Front body of a robot arm's 45 mm three-jaw gripper: it guides jaws and wedge, and closes the cylinder behind. Depths from its front face, angles from jaw 1.

- Steel jaws at 0, 120 and 240°, sliding 5 mm: neck 7.93 mm wide; foot 13.6 mm wide, 5.54 to 12.46 deep; keel 7.6 wide, to 12.85.
- Wedge: 26 mm across, 7.7 mm arms under the jaws, flats 6.465 from the axis between them, rear face down to 17.1.
- Rod: 8 mm, in a 12 x 3 mm bush; X-ring 7.66 x 1.78 behind.
- Flush cover: 25.6 x 1.5 mm, M2 screws on a 20 mm circle from 60°.
- Cylinder: joint at 19, 28 mm seat with a 26 x 1 O-ring, 27 mm bore behind it, M3 screws on a 36 mm circle from 85°, 2 mm dowel at 65° on 35 mm.
- Piston stops at 23.3; closing air enters through a 1.2 mm hole in the seat's wall, 23.2 deep.
- M4 mounting screws: 35 mm circle from 45°.
- Two 4 mm switches, 5 mm apart, 17.6 out at 120°, pass the joint by 3.
- 107 N a jaw, 20 mm above the face; 8 bar; 1,000 a year.

Sliding steel jaws call for a hard surface on a light body, so this is 7075-T6, turned from bar, milled and hard anodised.

Each T-slot has an 8 mm neck between 5.5 mm lips and a 14 x 7 mm foot. A channel 0.5 mm deeper clears the keel. The slots are cut with 0.07 mm of play, of which the coating takes 0.03.

Three lands, 4 mm wide and 6.5 mm from the axis, guide the wedge's flats; from 5.5 to 12.5 mm deep the T-slots' round ends narrow them to 3.6 mm. They, the slots and the bush's seat are cut in one holding, so that they share an axis. The wedge's pocket ends at 17.5 mm, 0.4 mm clear of its rear face.

A 27.9 mm spigot, 4.3 mm long, centres the cylinder, carries an O-ring and stops the piston. The mounting screws' heads sink into 7.3 mm bores, 7.5 mm at the mouth, which leaves about 1.25 mm of outer wall there. A notch 10.5 mm wide lets the switches past the joint.

The part in CadQuery (millimetres):

```python
"""Guide housing."""

import math
import cadquery as cq

body_d = 45
body_r = body_d / 2
housing_l = 19
rim_chamfer = 0.3
seam_chamfer = 0.1
lead_in = 0.3
jaw_angles = (0, 120, 240)
pitch = {2: 0.4, 3: 0.5, 4: 0.7, 5: 0.8}  # ISO metric coarse
ream_stock = 0.1
ream_run_out = 0.6
slot_w = 8
lip_h = 5.5
tee_w = 14
tee_h = 7
rail_depth = lip_h + tee_h
channel_depth = 13
mouth_chamfer = 0.5
lip_chamfer = 0.3
tee_end_x = 9.6  # middle of the T-slot's round inner end
tee_corner = 6.2
land_angles = tuple(a + 60 for a in jaw_angles)
land_at = 6.5  # from the axis
land_w = 4
land_relief_angle = 15
land_lead = 0.5
recess_d = 26
cover_t = 1.5
cover_screw_r = 10
cover_screw_angle = 60
cover_screw_d = 2
cover_thread_depth = 5.8
cover_drill_depth = 6.6
bolt_r = 17.5
mount_angle = 45
mount_seat_d = 7.5
mount_seat_depth = 3
mount_seat_chamfer = 0.1
mount_bore_d = 7.3
mount_bore_depth = 15
mount_hole_d = 4.5
switch_angle = jaw_angles[1]
notch_w = 10.5
notch_depth = 3.2
notch_x = 15.4
notch_corner = 2.2
seat_d = 28  # wider than the bore, so that the piston's seal passes the front air passage untouched
spigot_l = 4.3
spigot_play = 0.1  # hard anodising takes up 0.06
spigot_chamfer = 0.8  # also lets the closing air in
spigot_groove_d = 26.4
spigot_groove_w = 1.4
spigot_groove_at = 1.2
housing_screw_r = 18
housing_screw_angle = 85
housing_screw_d = 3
housing_thread_depth = 7.4
housing_drill_depth = 9
dowel_angle = 65
dowel_d = 2
dowel_depth = 3.5
dowel_seat_d = 2.02  # with room for retaining compound
bush_seat_d = 12
bush_l = 3
gland_d = 11.1
gland_w = 2  # for the rod's X-ring
rod_clear_d = 8.3
pocket_depth = 17.5
pocket_reach = 14.5
pocket_corner = 2.6


def polar(radius, angle):
    return radius * math.cos(math.radians(angle)), radius * math.sin(math.radians(angle))


def turned(tool, angle):
    """The tool, turned about the body's axis."""
    return tool.rotate((0, 0, 0), (0, 0, 1), angle)


def rim_x(y):
    """Where the body's outside lies at that distance beside a radial line."""
    return math.sqrt(body_r**2 - y**2)


def flared_slot(width):
    """One side of a radial slot, from the axis out through the chamfer at its mouth."""
    x = rim_x(width / 2) - mouth_chamfer
    return [(0, width / 2), (x, width / 2), (x + 2, width / 2 + 2)]


def both_sides(half):
    """The whole outline of a shape that is symmetric about X."""
    return [(x, -y) for x, y in half] + half[::-1]


def land_relief():
    """From the edge of a land to the flank of the slot along X."""
    (x, y), (dx, dy) = polar(land_at, land_angles[0]), polar(land_w / 2, land_angles[0] - 90)
    x, y = x + dx, y + dy
    return [(x, y), (x + (y - slot_w / 2) / math.tan(math.radians(land_relief_angle)), slot_w / 2)]


def drilled(d, depth, point=140):
    """A blind hole down from the origin, with the drill's point."""
    tip = -depth - d / 2 / math.tan(math.radians(point / 2))
    return cq.Workplane("XZ").polyline([(0, 0), (0, tip), (d / 2, -depth), (d / 2, 0)]).close().revolve()


def threaded(d, thread_depth, drill_depth):
    """A threaded blind hole down from the origin."""
    return drilled(d - pitch[d], drill_depth).union(cq.Workplane("XY").circle(d / 2).extrude(-thread_depth))


def housing_outline():
    """Radius and height round the outside of the guide housing, from the jaw face to the spigot's end."""
    spigot_r, rear, end = (seat_d - spigot_play) / 2, -housing_l, -housing_l - spigot_l
    return [(body_r - rim_chamfer, 0), (body_r, -rim_chamfer), (body_r, rear + seam_chamfer), (body_r - seam_chamfer, rear),
            (spigot_r, rear), (spigot_r, end + spigot_chamfer), (spigot_r - spigot_chamfer, end)]


rear, end, seat_r = -housing_l, -housing_l - spigot_l, bush_seat_d / 2
shoulder = -pocket_depth - bush_l
housing = (
    cq.Workplane("XZ")
    .polyline([*housing_outline()[::-1], (recess_d / 2, 0), (recess_d / 2, -cover_t), (seat_r + lead_in, -cover_t), (seat_r + lead_in, -pocket_depth),
               (seat_r, -pocket_depth - lead_in), (seat_r, shoulder), (gland_d / 2, shoulder), (gland_d / 2, shoulder - gland_w),
               (rod_clear_d / 2, shoulder - gland_w), (rod_clear_d / 2, end)])
    .close()
    .revolve()
)
spigot_groove = (
    cq.Workplane("XZ")
    .moveTo(spigot_groove_d / 2 + 1, rear - spigot_groove_at - spigot_groove_w / 2)
    .rect(2, spigot_groove_w)
    .revolve()
)
housing = housing.cut(spigot_groove)

# Stepped counterbores for the mounting screws
housing = (
    housing.faces(">Z").workplane(origin=(0, 0, 0))
    .polarArray(bolt_r, mount_angle, 360, 3)
    .cboreHole(mount_hole_d, mount_bore_d, mount_bore_depth, housing_l)
    .polarArray(bolt_r, mount_angle, 360, 3)
    .cskHole(mount_seat_d, mount_seat_d + 2 * mount_seat_chamfer, 90, mount_seat_depth)
)

# Three T-slots, each with a channel down its floor
channel = cq.Workplane("XY").polyline(both_sides(flared_slot(slot_w))).close().extrude(-channel_depth)
tee = (
    cq.Workplane("XY", origin=(0, 0, -lip_h))
    .polyline(both_sides([(tee_end_x - tee_corner, tee_w / 2), *flared_slot(tee_w)[1:]]))
    .close()
    .extrude(-tee_h)
    .edges("|Z").edges("<X")
    .fillet(tee_corner)
)

# The lips' lower edges clear the root of the jaw's neck
lip_relief = (
    cq.Workplane("YZ", origin=(0, 0, -lip_h))
    .polyline([(-slot_w / 2 - lip_chamfer, 0), (slot_w / 2 + lip_chamfer, 0), (slot_w / 2, lip_chamfer), (-slot_w / 2, lip_chamfer)])
    .close()
    .extrude(body_r)
)

# Room for the wedge's arms
arm_pocket = (
    cq.Workplane("XY", origin=((pocket_reach - pocket_corner) / 2, 0, 0))
    .rect(pocket_reach + pocket_corner, slot_w)
    .extrude(-pocket_depth)
    .edges("|Z")
    .fillet(pocket_corner)
)

for angle in jaw_angles:
    for tool in (channel, tee, lip_relief, arm_pocket):
        housing = housing.cut(turned(tool, angle))

# Lead-in along the rim of each floor
for width, depth in ((tee_w, rail_depth), (slot_w, channel_depth)):
    half = math.degrees(math.asin(width / body_d))
    floor_lead = (
        cq.Workplane("XZ")
        .polyline([(body_r - mouth_chamfer, -depth), (body_r + 1, -depth - mouth_chamfer - 1), (body_r + 1, -depth)])
        .close()
        .revolve(2 * half)
    )
    for angle in jaw_angles:
        housing = housing.cut(turned(floor_lead, angle - half))

# The lands for the wedge's head with their lead-ins
land_outline = [polar(math.hypot(x, y), angle + math.degrees(math.atan2(y, x)))
                for angle in jaw_angles for x, y in both_sides(land_relief())]
housing = housing.cut(cq.Workplane("XY").polyline(land_outline).close().extrude(-pocket_depth))
land_chamfer = (
    cq.Workplane("XZ")
    .polyline([(land_at - 1, -cover_t), (land_at - 1, -cover_t - land_lead - 1), (land_at + land_lead, -cover_t)])
    .close()
    .extrude(land_w, both=True)
)
for angle in land_angles:
    housing = housing.cut(turned(land_chamfer, angle))

# Threads for the cover's screws
cover_thread = threaded(cover_screw_d, cover_thread_depth, cover_drill_depth)
for angle in jaw_angles:
    housing = housing.cut(cover_thread.translate((*polar(cover_screw_r, cover_screw_angle + angle), 0)))

# Notch that lets the switches slide past the joint
notch = (
    cq.Workplane("XY", origin=(notch_x + 6, 0, rear))
    .rect(12, notch_w)
    .extrude(notch_depth)
    .edges("|Z")
    .fillet(notch_corner)
)
housing = housing.cut(turned(notch, switch_angle))

# Threads for the housing screws and the dowel's hole
housing_thread = threaded(housing_screw_d, housing_thread_depth, housing_drill_depth).rotate((0, 0, 0), (1, 0, 0), 180)
for angle in jaw_angles:
    housing = housing.cut(housing_thread.translate((*polar(housing_screw_r, housing_screw_angle + angle), rear)))
dowel_seat_r = dowel_seat_d / 2
dowel_hole = (
    cq.Workplane("XZ")
    .polyline([(0, 0), (0, -dowel_depth), (dowel_seat_r, -dowel_depth), (dowel_seat_r, -lead_in), (dowel_seat_r + lead_in, 0)])
    .close()
    .revolve()
    .union(drilled(dowel_d - ream_stock, dowel_depth + ream_run_out))
    .rotate((0, 0, 0), (1, 0, 0), 180)
)
housing = housing.cut(dowel_hole.translate((*polar(bolt_r, dowel_angle), rear)))

result = housing
```
